A toy robot's left arm is a hollow body in two halves, and this is the front one, 100,000 a year, joined to the rear in the plane of the shoulder axis. Taking the point where that axis crosses the arm's upright centre line as datum, a 12 mm hollow hub enters from the body side to 9.3 mm short of it, with a 15 mm flange, 12.2 mm across two flats, lying 14.3 to 19.3 mm out; the robot's shoulder ends 23.3 mm out. At the lower end, 40 mm down, a hand with a six-sided wrist 16 mm across its corners and an inner flange must be held without turning, with a 5 mm LED above it shining down, and the arm must stand a 70 N pull and a 0.45 N m twist. A trim is staked to the front by two 2.1 mm pegs on the centre line, 1 mm above the datum and 28 mm below it, and thread-forming screws 2.3 mm thick and 8 mm long join the halves.

The two halves trap hub and hand between them, so those need no fasteners of their own; the lamp is cemented in. ABS with a 1.6 mm wall suits a moulding that is handled and screwed.

- A stub 18.6 mm across reaches toward the body and stops about 0.6 mm short of the shoulder. Inside it, a pocket with flats 12.4 mm apart takes the hub's flange: the flats carry the twist and the pocket's ends the pull.
- The floor has half of a six-sided opening, and the hand's flange lies above it. A cuff 0.5 mm proud surrounds this end.
- A saddle 34 mm down has a half-round notch for the LED, whose rim rests on top.
- Two bosses, 4 and 19 mm down, take screws from behind, so the front shows none. Their holes run 10 mm deep, down to the wall, to avoid sink marks.
- A lip 0.9 mm high locates the rear half.
- Two 2.3 mm holes in the front take a trim.

CAD program (CadQuery, mm):

```python
"""Left arm front."""

import math
import cadquery as cq

WALL, DRAFT, LEAN = 1.7, 0.6, 0.035  # wall of the robot's larger shells, which here only carries the lip's band past this arm's thinner wall (ARM_WALL), at whose inner face the lip ends; least draft in degrees; slope of sculpted shells at their seam
PILOT = 1.84
BOSS_D = 4.6  # screw bosses
ARM_BOSS_L = 10  # bosses of the front shells, hollow down to the wall
LIP_H, LIP_SKIN, LIP_PLAY = 0.9, 0.8, 0.1  # the stepped lip of each seam, and the skin that laps over it
PEG_HOLE = 2.3
LED_D = 5
SHOULDER_END = 54  # y from the robot's middle, as in HUB_KEY and ARM_Y
HUB_D = 12
HUB_KEY = (58, 63)
ARM_Y = 77.3
ARM_WALL = 1.6
STUB_D = 18.6
CUFF_Z = -40
STUB_END = SHOULDER_END + 0.5 - ARM_Y
ARM = [(-43, 9.7, 9.6), (-33, 10.2, 11), (-20, 11.4, 13.5), (-6, 11.9, 15), (5, 11.5, 14.5), (12, 9.5, 10), (14.5, 4, 3.5)]  # z, half width, reach
ARM_SCREWS, ARM_PEGS, MITTEN_LED_Z = [(3, -4, 3), (3, -19, 2)], [(0, 1), (0, -28)], -34
WRIST = 8  # radius over the rounded corners of the hexagon that keys it


def slope(length, draft=DRAFT):
    return abs(length) * math.tan(math.radians(draft))


def layer(z0, z1):
    """A level slab with draft on both faces."""
    corners = [(-10, z0 - slope(10)), (60, z0 + slope(60)), (60, z1 - slope(60)), (-10, z1 + slope(10))]
    return cq.Workplane("XZ").polyline(corners).close().extrude(100, both=True)


def blended(rows):
    """Rows with their corners rounded off."""
    out = [rows[0]]
    for k, (a, b) in enumerate(zip(rows, rows[1:])):
        out.append(tuple((p + q) / 2 for p, q in zip(a, b)))
        out.append(tuple((p + 6 * q + r) / 8 for p, q, r in zip(a, b, rows[k + 2])) if k + 2 < len(rows) else b)
    return out


def way(points, k):
    """The direction of a row of points at one of them."""
    a, b = points[k] - points[max(k - 1, 0)], points[min(k + 1, len(points) - 1)] - points[k]
    return a * (b.Length / a.Length) + b * (a.Length / b.Length) if a.Length and b.Length else a + b


def arm_body(grow=0.0):
    """A sculpted body that swells toward +x."""
    grid = []
    for z, w, reach in blended(ARM):
        line = []
        for k in range(15):
            c, s = math.cos(k * math.pi / 14), math.sin(k * math.pi / 14)
            f = (abs(c) ** 3.5 + abs(s) ** 3.5) ** (-1 / 3.5)
            rise = reach * s * f
            line.append(cq.Vector(rise, (w - LEAN * rise) * c * f, z))
        first = line[0] + cq.Vector(-1, LEAN, 0) * (line[0] - line[1]).Length
        last = line[-1] + cq.Vector(-1, -LEAN, 0) * (line[-1] - line[-2]).Length
        grid.append([first, *line, last])

    sections = []
    for i, line in enumerate(grid):
        points = [p + way([g[j] for g in grid], i).cross(way(line, j)).normalized() * grow for j, p in enumerate(line)]
        if i in (0, len(grid) - 1):
            level = sum(p.z for p in points) / len(points)
            points = [cq.Vector(p.x, p.y, level) for p in points]
        sections.append(cq.Wire.assembleEdges([
            cq.Edge.makeSpline(points, parameters=list(range(len(points)))),
            cq.Edge.makeLine(points[-1], points[0]),
        ]))
    return cq.Workplane(obj=cq.Solid.makeLoft(sections))


def arm_section(depth):
    """The arm at its seam, at a depth under the skin."""
    room = arm_body(-depth).intersect(layer(CUFF_Z + depth, 30))
    return room.val().intersect(cq.Face.makePlane(600, 600, (0, 0, 0), (1, 0, 0)))


def round_pin(origin, normal, d, length):
    """A round pin or hole across the seam."""
    return cq.Workplane(cq.Plane(origin, (-1, 0, 0), normal)).circle(d / 2).extrude(length)


middle = arm_body(-ARM_WALL / 2)  # the middle of the wall, where bosses and ribs end

shell = arm_body()
shell = shell.union(arm_body(0.5).intersect(layer(CUFF_Z - 2, CUFF_Z + 3.2)))  # cuff
stub = (
    cq.Workplane("XY")
    .polyline([(0, STUB_END - 0.2), (-STUB_D / 2, STUB_END + 0.3), (-STUB_D / 2, -6), (0, -6)])
    .close()
    .revolve(360, (0, 0, 0), (0, 1, 0))
)
shell = shell.union(stub).intersect(layer(CUFF_Z, 30))
shell = shell.cut(arm_body(-ARM_WALL).intersect(layer(CUFF_Z + ARM_WALL, 30)))

# a saddle for the LED
saddle_z0, saddle_z1 = MITTEN_LED_Z - 1.2, MITTEN_LED_Z - 0.03
saddle = (
    cq.Workplane("YZ", origin=(0, 0, (saddle_z0 + saddle_z1) / 2))
    .rect(7, saddle_z1 - saddle_z0)
    .workplane(offset=20)
    .rect(7 + 2 * slope(20), saddle_z1 - saddle_z0 + 2 * slope(20))
    .loft(ruled=True)
)
shell = shell.union(saddle.intersect(middle))

# the side of the seam on which the shell is modelled, with its lip
half = cq.Workplane("XY").box(150, 400, 400, centered=(False, True, True))
band = arm_section(LIP_SKIN + LIP_PLAY).cut(arm_section(WALL + 0.3))
for face in band.Faces():
    half = half.union(cq.Workplane(obj=cq.Solid.extrudeLinear(face, cq.Vector(-LIP_H, 0, 0))))
shell = shell.intersect(half)

# screw bosses
for y, z, meet in ARM_SCREWS:
    post = cq.Solid.makeCone(BOSS_D / 2, BOSS_D / 2 + slope(90 - meet), 90 - meet, cq.Vector(meet, y, z), cq.Vector(1, 0, 0))
    shell = shell.union(cq.Workplane(obj=post).intersect(middle))

# the bore and keyed pocket for the hub, and the opening for the wrist
bore = round_pin((0, -30, 0), (0, 1, 0), HUB_D + 0.1, 23)
key = round_pin((0, HUB_KEY[0] - ARM_Y - 0.1, 0), (0, 1, 0), 15.3, HUB_KEY[1] - HUB_KEY[0] + 0.2).intersect(
    cq.Workplane("XY").box(18, 60, HUB_D + 0.4)
)
wrist = (
    cq.Workplane("XY", origin=(0, 0, CUFF_Z - 5))
    .polygon(6, 2 * (WRIST + 0.45 + 0.1 / math.cos(math.radians(30))))
    .extrude(7)
    .edges("|Z")
    .fillet(3 + 0.1)
)
led = round_pin((0, 0, MITTEN_LED_Z - 2), (0, 0, 1), LED_D + 0.1, 3)
shell = shell.cut(bore).cut(key).cut(wrist).cut(led)

# the holes in which the screws form their thread
for y, z, meet in ARM_SCREWS:
    pilot = cq.Solid.makeCone(PILOT / 2, PILOT / 2 - slope(ARM_BOSS_L), ARM_BOSS_L, cq.Vector(meet, y, z), cq.Vector(1, 0, 0))
    shell = shell.cut(cq.Workplane(obj=pilot))

pegs = cq.Workplane("YZ", origin=(8, 0, 0)).pushPoints(ARM_PEGS).circle(PEG_HOLE / 2).extrude(12)
tip = cq.Workplane("XY", origin=(-2, 0, ARM[-2][0])).box(2, 18, 20 - ARM[-2][0], centered=(False, True, False))
shell = shell.cut(pegs).cut(tip)  # the lip ends under the tip

result = shell
```
